A spring that snaps a switch open and shut acts on a small crank, built from one pin and two identical webs. We need the web, 600 a year.

Each web turns freely on a fixed or separately moving journal of 15.9 mm. The crank pin lies 32 mm from that axis. Its knurled seats measure 18.06 mm, and its shoulders stand 15 mm to each side of the spring's middle plane. The unit's cheeks begin at 21.5 mm from the same plane. A stop pin crosses the unit with its near side 50 mm from the journal's axis.

At dead centre the spring pulls the pin with 1,910 N, shared by both webs. The harder case is the blow when the crank picks up the switch shaft: an estimated 6.9 kN, square to the throw, on the pin's left end, 32 mm from the middle plane. Both webs have to keep the pin parallel to the journals. Greased, indoors, 2,000 operations.

The blow lands 32 mm off the middle, so it tries to skew the pin. With the webs' centres 36 mm apart, that puts 6.9 × 32 / 36 = 6.1 kN on each journal, and 6.1 kN × 32 mm = 196 N·m into the web at the pin. The pin is therefore pressed in, with its knurl biting into a plain bore, to lock the two webs together.

A bore of 18 mm would be too wide for that. The 196 N·m is 21.8 kN at the bore's wall, and the knurl would bite only 0.03 mm deep. At 1 mm pitch, 56 teeth × 0.03 × 6 mm make 10 mm², so the teeth would press with some 2,200 MPa, and S355 gives way at about 1,100 MPa, three times its yield. The joint would hold about half the blow. So the pin's bore is 17.7 mm wide: the bite is then 0.18 mm and the pressure 360 MPa.

I make the web of 6 mm S355 plate, which leaves 0.5 mm to the cheek. Its outline is two radii joined by tangents: 22 round the journal and 17 round the pin. Across the pin's bore the section modulus is about 1,020 mm³, so the blow gives some 190 MPa. Mild steel would have little left.

The nose sweeps 32 + 17 = 49 mm and so passes inside the stop pin. The spring's steady pull matters less: 955 N on a 16 × 6 mm bearing is 10 MPa. After laser cutting, both bores are reamed in one jig, which keeps the throw equal in the pair.

The model, in CadQuery:

```python
"""Crank web."""

import math
import cadquery as cq


def polar(radius, angle, centre=(0, 0)):
    """The (y, z) of a point at that radius and angle."""
    return centre[0] - radius * math.sin(math.radians(angle)), centre[1] - radius * math.cos(math.radians(angle))


JOURNAL_D = 16
PLATE_T = 6
THROW = 32
THROW_BORE_D = 17.7  # the pin's knurl of 18.06 bites 0.18 deep
WEB_HUB = 22
WEB_NOSE = 17


def lever_outline(hub, nose, length):
    """Two radii joined by their tangents; the nose points down."""
    lean = math.degrees(math.asin((hub - nose) / length))
    return (
        cq.Workplane("YZ")
        .moveTo(*polar(hub, lean - 90))
        .threePointArc((0, hub), polar(hub, 90 - lean))
        .lineTo(*polar(nose, 90 - lean, (0, -length)))
        .threePointArc((0, -length - nose), polar(nose, lean - 90, (0, -length)))
        .close()
    )


web = (
    lever_outline(WEB_HUB, WEB_NOSE, THROW)
    .moveTo(0, 0)
    .circle(JOURNAL_D / 2)
    .moveTo(0, -THROW)
    .circle(THROW_BORE_D / 2)
    .extrude(PLATE_T / 2, both=True)
)

result = web
```
